- Circuit board over an Uno-format controller in a small robot; brings in 12 V and connects lamps, ranger and servo bus.
- Datum: middle of the hips; x left, y back.
- M3 spacers at (±41, -24) and (±41, 28).
- Controller headers, 2.54 pitch, 0.64 square pins, rows along x: 8 ways centred at (3.8, -24.5), 6 at (24.2, -24.5), 8 at (21.6, 23.8), 10 at (-2.8, 23.8).
- Two keyed sockets, 2.5 pitch: 6 ways at (24, -19), 5 at (5, -19).
- Two lamps on stiff two-pin leads, 2.54 pitch, at (3, -6) and (33, -7), each row of pins turned -45° from x (left end forward).
- Barrel socket, mouth at (-45, -6) facing right; three tabs, 2.4 x 0.4: at (-31.3, -6) and (-37.3, -6) with the 2.4 along y, at (-34.3, -10.7) with it along x.
- A pedestal stands behind, from y = 32.5.
- Supply 12 V, about 0.1 A; dry rooms.
- 20 a year.

Four header rows, two sockets, a power inlet and two lamps meet here, so a drilled two-layer FR4 board is tidier than loose wiring and keeps every pin in its place.

The outline is 90 x 60 mm with 2 mm corners. It reaches 4 mm past the spacers' centres at every side, ends at x = -45 flush with the barrel socket's mouth, and stops 0.5 mm short of the pedestal behind. At 1.6 mm the board is the standard thickness.

All pins share one 1 mm hole. A 0.64 mm square pin is 0.91 mm across its corners, so it drops in and solders well, and a single drill does all 47 holes. The barrel socket's flat tabs get 3 x 1 mm slots, which leave less to fill with solder than round holes would. The spacer holes are 3.2 mm for M3.

CAD program (FreeCAD, mm):

```python
"""Shield. x and y run from the middle of the hips; z = 0 is the board's underside, 43 mm above it."""

import math
import FreeCAD as App
import Part
from FreeCAD import Vector

PLUG_PITCH = 2.5
PCB_T = 1.6
PITCH = 2.54
UNO_AT = (-33, -27)
UNO_ROWS = [(n, UNO_AT[0] + x, UNO_AT[1] + y) for n, x, y in ((8, 36.83, 2.54), (6, 57.15, 2.54), (8, 54.61, 50.8), (10, 30.23, 50.8))]  # ways, middle
SHIELD_X, SHIELD_Y, SHIELD_R = 45, (-28, 32), 2
SHIELD_HOLE, LEAD_HOLE = 3.2, 1
SPACERS = [(x, y) for x in (-41, 41) for y in (-24, 28)]
JUMPER_SOCKETS = {"Jumper": (6, 24, -19), "Lamp": (5, 5, -19)}  # ways and middle. Keyed XH sockets, 2.5 mm pitch: neither takes the other's plug
JACK_AT = (-45, -6)  # mouth of the shield's 12 V inlet, a 5.5 x 2.1 board socket of the DC-005 pattern
JACK_FRONT = 13.7
JACK_TABS = [(0, 0, 0), (0, -6, 0), (4.7, -3, 90)]  # x, y and turn of the tabs: centre pin, sleeve, switch
JACK_SLOT = (3, 1)
RED_LAMPS = [(3, -6), (33, -7)]
LAMP_TURN = -45


def ways(n, middle=0, pitch=PITCH):
    return [middle + (k - (n - 1) / 2) * pitch for k in range(n)]


def slot(length, width, height):
    r = width / 2
    c = length / 2 - r
    edges = [
        Part.LineSegment(Vector(-c, -r, 0), Vector(c, -r, 0)).toShape(),
        Part.Arc(Vector(c, -r, 0), Vector(c + r, 0, 0), Vector(c, r, 0)).toShape(),
        Part.LineSegment(Vector(c, r, 0), Vector(-c, r, 0)).toShape(),
        Part.Arc(Vector(-c, r, 0), Vector(-c - r, 0, 0), Vector(-c, -r, 0)).toShape(),
    ]
    return Part.Face(Part.Wire(edges)).extrude(Vector(0, 0, height))


UNO_PINS = [(x, y) for n, middle, y in UNO_ROWS for x in ways(n, middle)]
JUMPER_PINS = [[(x, y) for x in ways(n, middle, PLUG_PITCH)] for n, middle, y in JUMPER_SOCKETS.values()]
LAMP_PINS = [[(x + k * math.cos(math.radians(LAMP_TURN)), y + k * math.sin(math.radians(LAMP_TURN))) for k in ways(2)] for x, y in RED_LAMPS]
JACK_SLOTS = [(JACK_AT[0] + JACK_FRONT + y, JACK_AT[1] - x, 90 - turn) for x, y, turn in JACK_TABS]

board = Part.makeBox(2 * SHIELD_X, SHIELD_Y[1] - SHIELD_Y[0], PCB_T, Vector(-SHIELD_X, SHIELD_Y[0], 0))
board = board.makeFillet(SHIELD_R, [e for e in board.Edges if e.BoundBox.ZLength > PCB_T / 2])

holes = []
for places, d in ((SPACERS, SHIELD_HOLE), (UNO_PINS + sum(JUMPER_PINS + LAMP_PINS, []), LEAD_HOLE)):
    for x, y in places:
        holes.append(Part.makeCylinder(d / 2, PCB_T + 2, Vector(x, y, -1)))
for x, y, turn in JACK_SLOTS:
    hole = slot(*JACK_SLOT, PCB_T + 2)
    hole.Placement = App.Placement(Vector(x, y, -1), App.Rotation(Vector(0, 0, 1), turn))
    holes.append(hole)

result = board.cut(holes)
Part.show(result)
```
